The belly of a toy dog needs a box for three AA cells (up to 14.5 mm across and 50.5 long) that go in from below, 100,000 a year. With y rearward from the front hips and z up from the floor, in mm, the opening is 48.1 wide from y -1.8 to 71.3, with ends that lean 3°; the body shells hold the box in side grooves 1.6 high at z 41.1 to 42.7, y 5 to 36, the door closes at z 38.5, and above lie the gear casing at z 57 and a 6.5 mm boss across the toy at y 0, z 57. Four contacts of 0.2 strip clip over the lower edges of the bay's end walls with a 1.9 mm grip; two captive 2.6 x 14 door screws stand 17.6 to each side at y 65, and between them a slide switch seats at z 44.8 on two 2.2 screws 19 apart.

Cells side by side give the lowest box, with its roof at 54.9, under the gears. It is one ABS moulding drawn upward, open below, with 1.5 mm walls.

The bay is 51.4 mm long, which leaves room for the longest cell and a contact at each end. The end walls are 2.1 mm thick, so the contacts' clips grip by 0.2. Ribs about 1.1 mm thick part the cells only above z 48.9, where the round cells leave space for them.

A square front edge would hit the boss: the corner would lie 2.6 mm from its centre, against a radius of 3.3. Rounded by 2.5 mm, it clears by about 0.3.

Behind the bay, a tray carries the switch and two pillars for the door screws. Their pilot holes start 8.2 mm above the screw heads' seat, so the threads come free before the door is pulled away. Side rails fit the shells' grooves and need no screws.

The contacts are alike at both ends and the middle cell lies the other way round from its neighbours, so without marks a cell could easily go in backwards. It would be charged by the other two and could leak or burst. The bay's roof therefore bears "AA 1.5 V" and, at the ends of each cell, + and − marks 5 mm high, sunk 0.3 mm, which leaves 1.2 mm of roof: + to the rear for the outer cells, to the front for the middle one.

CAD program (FreeCAD, mm):

```python
"""Battery box. The bay is open below; behind it a tray carries the switch and the door's screws. Its side rails slide into the body shells."""

import math
import FreeCAD as App
import Part
from FreeCAD import Vector

WALL = 1.8
DRAFT, BOSS_DRAFT = 0.6, 0.9  # degrees, on ribs and in bores, and round bosses
SHUT_DRAFT = 3  # degrees, on the edges of windows, where the halves of a mould shut on each other
BIG = {"pilot": 2.05, "clear": 2.8, "head_d": 4.9, "head_h": 2.16, "boss": 5.4}  # thread-forming screws
LITTLE = {"pilot": 1.75, "boss": 4.6}
PLAY = 0.2  # running clearance between mouldings
WAIST_L = 8.2
CELL_PITCH = 14.9
CELL_Z = 45.9
BAY, BOX_WALL, END_WALL, BOX_BOTTOM, BOX_END = (3.4, 54.8), 1.5, 2.1, 38.5, 71  # the bay takes cells of 49.2 to 50.5
BOX_X, BOX_TOP = 1.5 * CELL_PITCH + BOX_WALL, CELL_Z + CELL_PITCH / 2 + BOX_WALL
RAIL, RAIL_Z, RAIL_W = (5, 36), (41.2, 42.6), 2
BOX_CORNER, CELL_RIB = 2.5, 0.9  # the outside radius clears the front axle's boss; the troughs of the cells lie this far apart at their mouths
DOOR_T = WALL
DOOR_SCREWS = [(17.6, 65), (-17.6, 65)]
DOOR_SCREW_L = 14
SWITCH_AT = (0, 65, 44.8)
SWITCH_PITCH = 19
SWITCH_KNOB = (3, 8)
SWITCH_TRAVEL = 3
STRIP_T = 0.2
STRIP_R = 0.8
STRIP_GAP = 0.8
FINGER_W = 5
CLIP_W = 2
MARK_H, MARK_W, MARK_DEPTH, MARK_IN = 5, 0.8, 0.3, 6  # marks in the bay's roof: height, width of a line, depth, and distance of a pole's mark from the bay's end
# The lines of "AA 1.5 V", 22 long: read from below, +X is up and +Y is to the right.
CELL_TEXT = [((0, 0.4), (5, 2)), ((0, 3.6), (5, 2)), ((1.6, 0.9), (1.6, 3.1)),  # A
             ((0, 5), (5, 6.6)), ((0, 8.2), (5, 6.6)), ((1.6, 5.5), (1.6, 7.7)),  # A
             ((0, 11), (5, 11)), ((3.7, 10), (4.5, 11)), ((0, 12.4), (0.8, 12.4)),  # 1 and point
             ((4.6, 13.6), (4.6, 16.4)), ((4.6, 14), (2.7, 14)), ((2.7, 13.6), (2.7, 16.4)), ((2.7, 16), (0.4, 16)), ((0.4, 13.6), (0.4, 16.4)),  # 5
             ((5, 18.4), (0, 20)), ((5, 21.6), (0, 20))]  # V
Z = Vector(0, 0, 1)


def tan(degrees):
    return math.tan(math.radians(degrees))


def polar(at, radius, degrees):
    return at[0] + radius * math.cos(math.radians(degrees)), at[1] + radius * math.sin(math.radians(degrees))


def bearing(a, b):
    return math.degrees(math.atan2(b[1] - a[1], b[0] - a[0]))


def outline(points, z, grow=0.0):
    """A closed wire through the points at height z, moved outward by grow."""
    flat = [Vector(x, y, z) for x, y in points]
    sides = list(zip(flat, flat[1:] + flat[:1]))
    turn = math.copysign(1, sum(a.cross(b).z for a, b in sides))
    normals = [(b - a).normalize().cross(Z) * turn for a, b in sides]
    flat = [p + (m + n) * (grow / (1 + m.dot(n))) for p, m, n in zip(flat, normals[-1:] + normals, normals)]
    return Part.makePolygon(flat + flat[:1])


def prism(points, start, end, draft=0.0):
    """The outline drawn from start to end along Z; it narrows toward end by the draft."""
    low = outline(points, start)
    if not draft:
        return Part.Face(low).extrude(Z * (end - start))
    high = outline(points, end, -tan(draft) * abs(end - start))
    return Part.makeLoft([low, high], True, True)


def post(at, d, tip, root, draft=BOSS_DRAFT):
    """A boss or a core pin: d across at its tip, and wider toward its root by the draft."""
    length = abs(root - tip)
    return Part.makeCone(d / 2, d / 2 + tan(draft) * length, length, Vector(at[0], at[1], tip), Vector(0, 0, root - tip))


def bar(a, b, width):
    """The outline of a strip from a to b."""
    return [polar(p, width / 2, bearing(a, b) + side) for p, side in ((a, 90), (a, -90), (b, -90), (b, 90))]


def box(u0, u1, v0, v1):
    return [(u0, v0), (u1, v0), (u1, v1), (u0, v1)]


def slab(x0, x1, y0, y1, z0, z1):
    return Part.makeBox(x1 - x0, y1 - y0, z1 - z0, Vector(x0, y0, z0))


def pilot(at, screw, mouth, end):
    """The cored hole in which a screw forms its thread."""
    return post(at, screw["pilot"], mouth, end, -DRAFT)


BAY_X = BOX_X - BOX_WALL
DECK_TOP, CLIP_SEAT = BOX_BOTTOM + BOX_WALL, BOX_BOTTOM + STRIP_T + STRIP_R
CONTACT_W = FINGER_W + 2 * (STRIP_GAP + CLIP_W)
DOOR_CUP_D, DOOR_CUP_H = BIG["head_d"] + 3, BIG["head_h"] + DOOR_T
DOOR_BOTTOM = BOX_BOTTOM - DOOR_T
DOOR_SEAT = DOOR_BOTTOM + BIG["head_h"]
DOOR_BOSS_TOP = DOOR_SEAT + DOOR_SCREW_L + 0.7


def switch_screws():
    return [(SWITCH_AT[0] + way * SWITCH_PITCH / 2, SWITCH_AT[1]) for way in (1, -1)]


def pointed(half, y, way):
    """An edge that follows an end of the belly's opening: from y at both sides it comes to a point, that way."""
    return [(way * half, y), (0, y + way * half * tan(SHUT_DRAFT)), (-way * half, y)]


def rounded(block, radius, open_end):
    """A block with its edges rounded, but for the rim of its open end: 0 the bottom, -1 the top."""
    rim_z = sorted(f.CenterOfMass.z for f in block.Faces)[open_end]
    return block.makeFillet(radius, [e for e in block.Edges if abs(e.CenterOfMass.z - rim_z) > 0.01])


(front, back), cup_top, (sx, sy, sz) = BAY, DOOR_BOTTOM + DOOR_CUP_H, SWITCH_AT
notch = CELL_PITCH + CONTACT_W / 2 + PLAY
near, far = (CELL_PITCH - CELL_RIB) / 2, (CELL_PITCH + CELL_RIB) / 2
troughs = [(-BAY_X, -far), (-near, near), (far, BAY_X)]
tray = [*((way * (BAY_X - 0.1), back + END_WALL - 0.02) for way in (-1, 1)), *pointed(BAY_X - 0.1, BOX_END - BOX_WALL, 1)]
roof, half = BOX_TOP - BOX_WALL, MARK_H / 2
marks = [[(x - half, y + (front + back) / 2 - 11) for x, y in line] for line in CELL_TEXT]
for k in (1, 0, -1):  # the outer cells point their plus poles to the rear, the middle one to the front
    x, (plus, minus) = k * CELL_PITCH, ((back - MARK_IN, front + MARK_IN) if k else (front + MARK_IN, back - MARK_IN))
    marks += [[(x, plus - half), (x, plus + half)], [(x - half, plus), (x + half, plus)], [(x, minus - half), (x, minus + half)]]

case = rounded(prism(box(-BOX_X, BOX_X, front - END_WALL, back + END_WALL), BOX_BOTTOM, BOX_TOP, DRAFT), BOX_CORNER, 0)
case = case.fuse(prism([(-BOX_X, back - 2), (BOX_X, back - 2), *pointed(BOX_X, BOX_END, 1)], BOX_BOTTOM, BOX_BOTTOM + 6, DRAFT)).removeSplitter()
case = case.cut([rounded(prism(box(*trough, front, back), BOX_BOTTOM, BOX_TOP - BOX_WALL, DRAFT), BOX_WALL / 2, 0) for trough in troughs])
case = case.cut(prism(box(-CELL_PITCH, CELL_PITCH, front, back), BOX_BOTTOM, CELL_Z + 3, DRAFT)).removeSplitter()  # the ribs between the cells end here
case = case.cut([prism(bar(*line, MARK_W), roof - 1, roof + MARK_DEPTH) for line in marks]).removeSplitter()
case = case.cut(rounded(prism(tray, DECK_TOP, BOX_BOTTOM + 7, -DRAFT), BOX_WALL / 2, -1))
case = case.cut([slab(-notch, notch, y0, y1, BOX_BOTTOM, CLIP_SEAT) for y0, y1 in ((0, front + 1), (back - 1, back + END_WALL + 0.5))])
case = case.cut(slab(-notch, notch, back + END_WALL - 0.02, back + END_WALL + 1.2, BOX_BOTTOM, DECK_TOP + 1)).removeSplitter()
for way in (1, -1):
    case = case.fuse(slab(*sorted((way * (BOX_X - 1), way * (BOX_X + RAIL_W))), *RAIL, *RAIL_Z)).removeSplitter()
for at, beside in zip(DOOR_SCREWS, switch_screws()):
    case = case.fuse([post(at, DOOR_CUP_D + 2.6, cup_top + 1.3, DECK_TOP - 1), post(at, BIG["boss"], DOOR_BOSS_TOP, cup_top)]).removeSplitter()
    case = case.fuse([post(beside, LITTLE["boss"], sz, DECK_TOP - 1), prism(bar(at, beside, 3), DECK_TOP - 1, cup_top + 1.3)]).removeSplitter()
    case = case.cut([post(at, DOOR_CUP_D + 0.5, cup_top, BOX_BOTTOM - 1), post(at, BIG["clear"], DOOR_SEAT + WAIST_L, cup_top - 1),
                     pilot(at, BIG, DOOR_SEAT + WAIST_L, DOOR_BOSS_TOP), pilot(beside, LITTLE, sz, BOX_BOTTOM)])
case = case.cut(slab(sx - (SWITCH_KNOB[0] + SWITCH_TRAVEL + 1) / 2, sx + (SWITCH_KNOB[0] + SWITCH_TRAVEL + 1) / 2, sy - 2, sy + 2, 0, 60))

result = case.removeSplitter()
Part.show(result)
```
